- Sets the spring force of a 3 bar safety valve and keeps the valve's stem central.
- Datum: centre of the spring cover's underside, z up.
- Cover: PA6-GF30, bore threaded M20 × 1 from z = 0 to 9. A knob turns just above, at z = 9.1.
- Spring: 13 mm outside, 10.2 mm inside, 3.13 N/mm. Its upper end sits at z = 4.5 at the nominal setting. Greatest force 66 N.
- Stem: 4 mm, on the axis, sliding 3.5 mm. The hub round its foot rises to z = −11.1.
- The seat lies at z = −22.3 with 163 mm² under pressure. The disc must land within 0.5 mm of centre.
- Trim wanted: at least 0.3 bar each way, locked for good afterwards.
- The spring's room must breathe.
- Dry, to 110 °C; 100,000 a year.

Travel decides the height. A body 5 mm tall in a 9 mm thread can move 2 mm each way, which is 2 × 3.13 / 163 = 0.038 N/mm², or 0.38 bar.

The spring sits in a recess under a 2.5 mm roof. From the roof a sleeve reaches down inside the coils, 15.5 mm long in all. It ends at z = −8.5, and at −10.5 with the adjuster fully in, still clear of the hub. The last 2.5 mm of its bore is a 4.2 mm guide land; above that the bore widens with draft. With the play at both ends, the stem can stray about 0.4 mm at the seat.

Two 1.5 mm holes in the roof take the setting key and let the spring's room breathe.

The piece is moulded in PA6-GF30, with two side slides for the outer thread. Being the cover's own material, it can be fused to the cover with a hot tip once the pressure is set.

The part in CadQuery (millimetres):

```python
"""Adjuster, from the middle of its own underside, which stands 2 mm above the spring cover's underside at the nominal setting."""

from math import radians, tan
import cadquery as cq

ADJUSTER_D = 20
EDGE = 0.6
DRAFT = tan(radians(0.6))  # of the mouldings
DISC_BORE = 13.4
HUB_D = 7
STEM_D = 4
ADJUSTER_H, ADJUSTER_ROOF, KEY_HOLE_D, KEY_HOLE_R = 5, 2.5, 1.5, 4.4
GUIDE_L, GUIDE_LAND, GUIDE_PLAY = 15.5, 2.5, 0.2  # the adjuster's sleeve guides the stem, and with it the disc

r, seat, hole, end = ADJUSTER_D / 2, ADJUSTER_H - ADJUSTER_ROOF, (STEM_D + GUIDE_PLAY) / 2, ADJUSTER_H - GUIDE_L
adjuster = (
    cq.Workplane("XZ")
    .polyline([
        (DISC_BORE / 2 + 0.3, 0), (r - EDGE, 0), (r, EDGE), (r, ADJUSTER_H - EDGE), (r - EDGE, ADJUSTER_H),
        (hole + DRAFT * (GUIDE_L - GUIDE_LAND), ADJUSTER_H), (hole, end + GUIDE_LAND), (hole, end),
        (HUB_D / 2 - DRAFT * GUIDE_L, end), (HUB_D / 2, seat), (DISC_BORE / 2, seat),
    ])
    .close()
    .revolve(360, (0, 0, 0), (0, 1, 0))
    .edges("%CIRCLE")
    .filter(lambda e: abs(e.radius() - DISC_BORE / 2) < 1e-3)
    .fillet(0.3)
)
adjuster = (
    adjuster.faces(">Z")
    .workplane(origin=(0, 0, ADJUSTER_H))
    .pushPoints([(0, KEY_HOLE_R), (0, -KEY_HOLE_R)])  # for the setting key; they also vent the spring room
    .hole(KEY_HOLE_D)
)

result = adjuster
```
